- Closes the top of an air stapler's drive cylinder and houses the valve that fires it. Heights are from the cylinder liner's rim.
- Liner: 24.9 mm diameter, with its own O-ring 3.5 mm below the rim.
- Buffer ring for the returning piston: 23 mm outside, 15 mm bore, 2 mm thick, lying on the rim.
- Body bore: 34 mm up to height 2, 35 mm from height 3. Line air enters through its wall near height 10.
- Valve: a 15 mm plug, lower end at 2.5, whose shoulder rests at height 18 and lifts 5 mm. Its head, 23.7 mm across from height 19 up, runs in a 24 mm bore in the face above, and the clamp's air lifts it from below. Shut, it must hold line air back without being pushed either way by it.
- Above: a flat face at height 20, with air holes to the clamp on a 28 mm circle. The clamp's air must pass a restriction equal to a 1.4 mm hole.
- The face above must also hold cap and liner down.
- 7 bar; 1,500 a year.

Everything is round about one axis, so I turn it from 6061-T6, cross-drill it and anodise it 10 µm.

The skirt, 25 mm bore and 6 mm deep, goes over the liner. Above it a 22.6 mm pocket grips the 23 mm buffer, and the liner's rim shuts it in. An O-ring round the skirt seals against the 34 mm bore.

The plug runs in a 15.2 mm bore with two 15 x 1.5 O-rings, at heights 4.5 and 15.5. Line air comes through a 4.5 mm cross hole between them, so it presses on the plug's side only. Outside, a waist 22 mm across and 10 mm high leads the air all round.

A 1.4 mm throttle hole leads from the waist up into a shallow dish under the valve's head, which also feeds the clamp's holes. A shelf 1.6 mm below the flat face above takes a 2 mm O-ring. Squeezed by 20%, it seals the dish from the line and presses cap and liner down.

CAD program (FreeCAD, mm):

```python
"""Drive cap. z = 0 is the skirt's lower end, 6 mm below the liner's rim.

SEAT_Z, DRIVE_CAP_Z, DISH_Z and FOOT_Z are heights in the whole stapler, where the rim is at 147.
"""

import FreeCAD as App
import Part
from FreeCAD import Vector

GLAND = {1.5: 2, 2: 2.5}  # groove width for each O-ring cord
HEAD_BORE = 34
SEAT_Z = 89
STOP_T = 6
STROKE = 35.5
PISTON_L = 16.5
LINER_L = STOP_T + STROKE + PISTON_L
SKIRT = 6
BUFFER_T = 2
BUFFER_SEAT = 22.6
DRIVE_CAP_Z, DRIVE_CAP_L = SEAT_Z + LINER_L - SKIRT, 25.8
PLUG = 15
THROTTLE = 1.4
DISH_Z = 165
FOOT_Z = 167

SKIRT_RING = 4
PLUG_RINGS = (10.5, 21.5)
PORT_Z = 15
DISH, SHELF = DISH_Z - DRIVE_CAP_Z, FOOT_Z - DRIVE_CAP_Z - 1.6  # the ring on the shelf seals, and holds cap and liner down
WAIST = PLUG + 7

# Outlines as (diameter, z)
outside = [(HEAD_BORE - 1, 0), (HEAD_BORE - 0.1, 0.5), (HEAD_BORE - 0.1, SHELF), (30, SHELF), (30, DRIVE_CAP_L)]
inside = [
    (25.7, 0), (25, 0.6), (25, SKIRT),
    (BUFFER_SEAT, SKIRT), (BUFFER_SEAT, SKIRT + BUFFER_T),
    (PLUG + 0.2, SKIRT + BUFFER_T), (PLUG + 0.2, DISH),
    (28, DISH), (28, DRIVE_CAP_L),
]

# Grooves outside and recesses inside as (diameter, middle, width)
grooves = [(30.7, SKIRT_RING, GLAND[2]), (WAIST, PORT_Z, 10)]
recesses = [*[(PLUG + 2.7, z, GLAND[1.5]) for z in PLUG_RINGS], (PLUG + 2.7, PORT_Z, 5)]

points = [Vector(d / 2, 0, z) for d, z in outside + inside[::-1]]
profile = Part.Face(Part.makePolygon(points + points[:1]))
result = profile.revolve(Vector(0, 0, 0), Vector(0, 0, 1), 360)

for d, z, width in grooves:
    base = Vector(0, 0, z - width / 2)
    ring = Part.makeCylinder(HEAD_BORE, width, base).cut(Part.makeCylinder(d / 2, width, base))
    result = result.cut(ring)

for d, z, width in recesses:
    disc = Part.makeCylinder(d / 2, width, Vector(0, 0, z - width / 2))
    result = result.cut(disc)

# line air, which waits between the plug's rings
port = Part.makeCylinder(4.5 / 2, WAIST + 2, Vector(-WAIST / 2 - 1, 0, PORT_Z), Vector(1, 0, 0))
throttle = Part.makeCylinder(THROTTLE / 2, 5, Vector(0, WAIST / 2 + 1.5, DISH - 5))

result = result.cut(port).cut(throttle)
Part.show(result)
```
